Needed: 800 a year of a plug that fixes a flat plate to the end of a truss tube, in a robot stand that is often taken apart.

Distances run from the truss's end face, positive into the tube.
- The tube's end is an aluminium socket, Ø50 outside, with a conical bore of Ø36 at 0 and Ø28 at 38 mm.
- The socket's cross hole is Ø11.3 at the axis, centred at 25.15 mm, tapered 1:20.
- A steel pin of that taper, Ø11 at the axis, passes through both parts. It must draw the plug into the cone until there is no play.
- The plate lies outside the end face, square to the tube. An M10 screw comes through it and reaches 13 to 15 mm beyond its inner face; it must not touch the pin.

Loads are 1 kN along the tube and 0.5 kN across it. Dry indoor use.

Play goes only if the cone seats before anything else touches. The plug therefore has a collar of Ø48 whose inner face stays 0.3 mm off the socket, while its outer face, 4 mm from the truss's end, carries the plate.

The cross hole is Ø11.3 at the axis but centred at 24.85 mm, 0.3 mm nearer the end than the socket's. Driven in, the tapered pin pushes against the plug's inner wall and pulls the cone home.

Steel suits a thread and a taper that are used again and again. 11SMnPb30 turns quickly in a lathe, and the piece is round apart from that hole, which is cut afterwards in soft jaws. The finish is blackening.

The M10 thread is 19 mm deep from the collar's face, so it ends 15 mm inside the truss. The longest screw stops at 11 mm, about 8 mm short of the pin. The Ø8.5 core hole runs right through.

The part in build123d (millimetres):

```python
"""Half coupler."""

from build123d import *

LEAD = 0.5  # lead-in chamfers
PITCH = {2: 0.4, 3: 0.5, 4: 0.7, 5: 0.8, 6: 1.0, 8: 1.25, 10: 1.5, 12: 1.75, 20: 2.5}
CHORD = (50, 2)
CONE = (36, 28, 38)
COLLAR = (48, 4)
CROSS_PIN = 11
CROSS_PIN_Z = 25
COUPLER_SCREW = 10
COLLAR_GAP, PIN_TAPER, PIN_DRAW = 0.3, 1 / 20, 0.3  # the cone seats before the collar; both holes are that much wider than the pin, and set off against each other
UP = (Align.CENTER, Align.CENTER, Align.MIN)


def section(points):
    """A half section in the XZ plane, from (radius, z) points."""
    return Face(Wire.make_polygon([(r, 0, z) for r, z in points]))


def between(outside, inside):
    """The half section of a turned piece; both profiles run toward +Z."""
    return section([*outside, *reversed(inside)])


def taper_hole(side):
    """The cross hole of a sleeve (side 1) or a coupler (side -1): its frame, which looks toward the pin's thick end, and its diameter there."""
    return Pos(0, 0, CROSS_PIN_Z + side * PIN_DRAW / 2) * Rot(0, 90, 0), CROSS_PIN + PIN_DRAW


def cut_taper(side):
    frame, d = taper_hole(side)
    with BuildPart() as part:
        with Locations(frame):
            Cone((d - PIN_TAPER * CHORD[0]) / 2, (d + PIN_TAPER * CHORD[0]) / 2, 2 * CHORD[0])
    return part.part


def coupler_profile():
    r, core = COLLAR[0] / 2, (COUPLER_SCREW - PITCH[COUPLER_SCREW]) / 2
    cone = [((CONE[0] - (CONE[0] - CONE[1]) * z / CONE[2]) / 2, z) for z in (-COLLAR_GAP, CONE[2] - 1)]
    outside = [(r - LEAD, -COLLAR[1]), (r, LEAD - COLLAR[1]), (r, -COLLAR_GAP), *cone, (CONE[1] / 2 - 1, CONE[2])]
    return outside, [(core, -COLLAR[1]), (core, CONE[2])]


COUPLER_THREAD = 19

with BuildPart() as part:
    revolve(between(*coupler_profile()), Axis.Z)
    with Locations((0, 0, -COLLAR[1])):
        Cylinder(COUPLER_SCREW / 2, COUPLER_THREAD, align=UP, mode=Mode.SUBTRACT)
    add(cut_taper(-1), mode=Mode.SUBTRACT)

result = part.part
```
